Steel film frames slide into a rack from the front, and something at each rear corner must end their travel. Origin: x from the side plate's inner face into the rack, y from the rear wall of the seat towards the back, z from the table; mm.
- Seat in the plate: 7 deep, y −10.4 to 0, z 0 to 168.5; a cover sheet lies above it.
- Screws: M3 from behind, at x −4, z 22 and 164, reaching 6 past the seat's rear wall.
- Frames: 15, between z 32.7 and 154.6. When home, their round corner has a radius of 217 about x 167, y −158.3.
- Load: 41 N rearward when the rack is tipped on its back.
- One piece should serve left and right.
- Washed at 60 °C; 1,000 a year.

A straight bar does this, cut from 6061 flat stock, bevelled, tapped and anodised. It is 10 mm thick, so it drops into the 10.4 seat, and the screws draw it back against the rear wall that takes the 41 N.

At 18 mm wide it fills the 7 mm seat and stands 11 mm inside the plate. The frame's corner meets it there with a slope of 46°, so a 2.5 mm bevel at 45° lies nearly along the steel rim and offers it no sharp edge. The 150 mm length runs from z 18 to 168, past every frame and just under the cover.

The two M3 threads are 7 mm deep and 142 apart, evenly about the middle. Turned end for end, the same bar therefore fits the opposite plate.

CAD program (CadQuery, mm):

```python
"""Rear stop, as it stands in the right plate; turned end for end, it serves the left.

The origin is the middle of its back, which lies on the seat's floor, 7 mm deep in the plate,
5 mm before the seat's rear wall and 93 mm above the table. Here x runs out of the rack, into the plate.
"""

import cadquery as cq

WIDTH = 358
PLATE = 12
INNER = WIDTH / 2 - PLATE
TAP_DRILL = {2.5: 2.05, 3: 2.5, 4: 3.3, 5: 4.2}
FRAME_FLATS = 346
FRAME_PLAY = 1  # at each side
SLOT_DEEP = FRAME_FLATS / 2 + FRAME_PLAY - INNER
STOP_W, STOP_T, STOP_L, STOP_BEVEL, STOP_Z = 18, 10, 150, 2.5, 93
STOP_SCREW = 3
STOP_THREAD = 7
STOP_DRILLED = 8
STOP_SCREW_X, STOP_SCREW_SPAN = 4, 142
STOP_SCREW_Z = (STOP_Z - STOP_SCREW_SPAN / 2, STOP_Z + STOP_SCREW_SPAN / 2)

screws = [(z - STOP_Z, STOP_SCREW_X - SLOT_DEEP) for z in STOP_SCREW_Z]

stop = (
    cq.Workplane("XY", origin=(-STOP_W / 2, 0, 0))
    .box(STOP_W, STOP_T, STOP_L)
    .edges("|Z and <X")
    .chamfer(STOP_BEVEL)
    .copyWorkplane(cq.Workplane("ZX", origin=(0, STOP_T / 2, 0)))
    .pushPoints(screws)
    .hole(STOP_SCREW, STOP_THREAD)
    .pushPoints(screws)
    .hole(TAP_DRILL[STOP_SCREW], STOP_DRILLED)
)

result = stop
```
